- For drawing a power supply of under 1 kg out of a server by hand; it stands in front of the outlet of a 40 mm fan.
- Datum: the fan's axis, and the face of the front wall.
- It mounts on two steel ears, 12 mm high at the root, that stand 5.7 mm out of the wall. Their outer faces are 17.6 mm either side of the axis. Each has an M2.5 thread 3.3 mm in front of the wall, 1 mm below the axis. The ears' root bends have a 0.8 mm radius.
- Screws: M2.5 × 4, head 5 mm across and 2.1 high, driven from the sides.
- Room: 21.7 mm either side of the axis, 29 mm out from the wall.
- Pull: 150 N straight out, at the middle of the grip.
- Exhaust air can pass 75 °C.
- Yearly need: 200,000.

A rigid loop needs no moving parts and leaves the fan's outlet open. It is moulded in PA6-GF30 V0, whose glass fibre keeps it stiffer in hot exhaust air than plain PA6, and parted through the middle of the loop.

The loop is 43 mm wide and 28.3 mm long, which nearly fills the room and leaves 33 × 23 mm for fingers. Its bars are 5 × 4.8 mm, cored between 1.1 mm ribs to keep the walls even. At 150 N the grip bends with at most 150 × 38 / 4 = 1,425 N·mm, or about 80 MPa, to be tested hot.

Each foot is a block 12.4 mm high that lies on the wall and on its ear, with a gusset into the bar. A corner is cut off to clear the ear's bend. The screw's head sinks into a seat 2.4 mm deep, so nothing stands out at the side. That leaves 1.5 mm of plastic under the head, which bears 75 N at 20 MPa.

The part in FreeCAD (millimetres):

```python
"""Handle. The origin is on the face of the front wall, 1 mm below the fan's axis; y points into the case, z up."""

import math

import FreeCAD as App
import Part
from FreeCAD import Vector

BEND_R = 0.8
HANDLE_W = 43
HANDLE_L = 28.3
BAR_W = 5
BAR_H = 4.8
RIB = 1.1
FOOT_L, FOOT_H, FOOT_T, HANDLE_HOLE = 8, 12.4, 3.9, 2.7
SEAT_DEPTH, SEAT_H, SEAT_Y = 2.4, 8, (-6.2, 2)
EAR_Y = -3.3
EAR_X = HANDLE_W / 2 - FOOT_T  # from the fan's axis to an ear's outer face

ORIGIN = Vector(0, 0, 0)
X, Y, Z = Vector(1, 0, 0), Vector(0, 1, 0), Vector(0, 0, 1)


def polygon_face(points):
    return Part.Face(Part.makePolygon(points + points[:1]))


def span(x0, x1, y0, y1, radius, height):
    """A block on a rounded rectangle, between limits."""
    block = Part.makeBox(x1 - x0, y1 - y0, height, Vector(x0, y0, 0))
    return block.makeFillet(radius, [e for e in block.Edges if e.BoundBox.ZLength > 1])


def foot_outline(inset, z):
    """The foot's outline, moved inwards by inset."""
    shift = inset * math.tan(math.radians(22.5))
    return [
        Vector(out - inset, -FOOT_L + inset, z),
        Vector(out - inset, -inset, z),
        Vector(EAR_X + BEND_R + shift, -inset, z),
        Vector(EAR_X + inset, -BEND_R - shift, z),
        Vector(EAR_X + inset, -FOOT_L + inset, z),
    ]


out, inner = HANDLE_W / 2, HANDLE_W / 2 - BAR_W
front = -HANDLE_L

# a quarter of the handle, with 1 degree of draft from the middle plane
half_h = BAR_H / 2
draft = half_h * math.tan(math.radians(1))
corner = Vector(out - 2.5, front + 2.5, 0)
arm = polygon_face([
    Vector(inner, corner.y, 0),
    Vector(out, corner.y, 0),
    Vector(out - draft, corner.y, half_h),
    Vector(inner + draft, corner.y, half_h),
]).extrude(Y * (-FOOT_L + RIB - corner.y))
grip = polygon_face([
    Vector(0, front, 0),
    Vector(0, front + BAR_W, 0),
    Vector(0, front + BAR_W - draft, half_h),
    Vector(0, front + draft, half_h),
]).extrude(X * corner.x)
outer_round = Part.makeCone(2.5, 2.5 - draft, half_h, corner, Z, 90).rotated(corner, Z, -90)
inner_round = Part.makeBox(2.5, 2.5, half_h, Vector(inner - 1.5, front + BAR_W - 1, 0)).cut(
    Part.makeCone(1.5, 1.5 + draft, half_h, Vector(inner - 1.5, front + BAR_W + 1.5, 0))
)
handle = arm.multiFuse([grip, outer_round, inner_round]).removeSplitter()
handle = handle.fuse(handle.mirror(ORIGIN, Z)).removeSplitter()
handle = handle.fuse(handle.mirror(ORIGIN, X)).removeSplitter()

# cored from both sides, between ribs
pockets = Part.makeCompound([
    span(inner + RIB, out - RIB, -FOOT_L - 7, -FOOT_L - 0.2, 0.4, BAR_H),
    span(inner + RIB, out - RIB, front + BAR_W + RIB, -FOOT_L - 7 - RIB, 0.4, BAR_H),
    span(11.5, out - RIB, front + RIB, front + BAR_W - RIB, 1, BAR_H),
])
pockets = Part.makeCompound([pockets, pockets.mirror(ORIGIN, X)])
handle = handle.cut(pockets.translated(Z * 0.8)).cut(pockets.translated(Z * -BAR_H))

# the middle of the grip is cored from below
grip_pockets = Part.makeCompound([
    span(RIB / 2, 11.5 - RIB, front + RIB, front + BAR_W - RIB, 0.4, BAR_H),
    span(RIB - 11.5, -RIB / 2, front + RIB, front + BAR_W - RIB, 0.4, BAR_H),
])
handle = handle.cut(grip_pockets.translated(Z * (0.8 - BAR_H)))

# the foot has 0.5 degrees of draft
middle = foot_outline(0, 0)
top = foot_outline(FOOT_H / 2 * math.tan(math.radians(0.5)), FOOT_H / 2)
faces = [polygon_face(middle), polygon_face(top)]
for i in range(len(middle)):
    faces.append(polygon_face([middle[i - 1], middle[i], top[i], top[i - 1]]))
foot = Part.Solid(Part.Shell(faces))
foot = foot.fuse(foot.mirror(ORIGIN, Z)).removeSplitter()

gusset_y = -FOOT_L + 0.1
gusset = polygon_face([
    Vector(EAR_X + 0.2, gusset_y, FOOT_H / 2),
    Vector(inner - 1, gusset_y, BAR_H / 2),
    Vector(inner - 1, gusset_y, -BAR_H / 2),
    Vector(EAR_X + 0.2, gusset_y, -FOOT_H / 2),
]).extrude(Y * 1.5)

# seat of the screw's head
seat = span(*SEAT_Y, -SEAT_H / 2, SEAT_H / 2, 1, SEAT_DEPTH)
seat = seat.rotated(ORIGIN, Vector(1, 1, 1), 120).translated(X * (out - SEAT_DEPTH))

foot = foot.fuse(gusset).cut(seat)
handle = handle.fuse(foot).fuse(foot.mirror(ORIGIN, X))

screw_holes = Part.makeCylinder(HANDLE_HOLE / 2, 2 * out, Vector(-out, EAR_Y, 0), X)

result = handle.cut(screw_holes).removeSplitter()
Part.show(result)
```
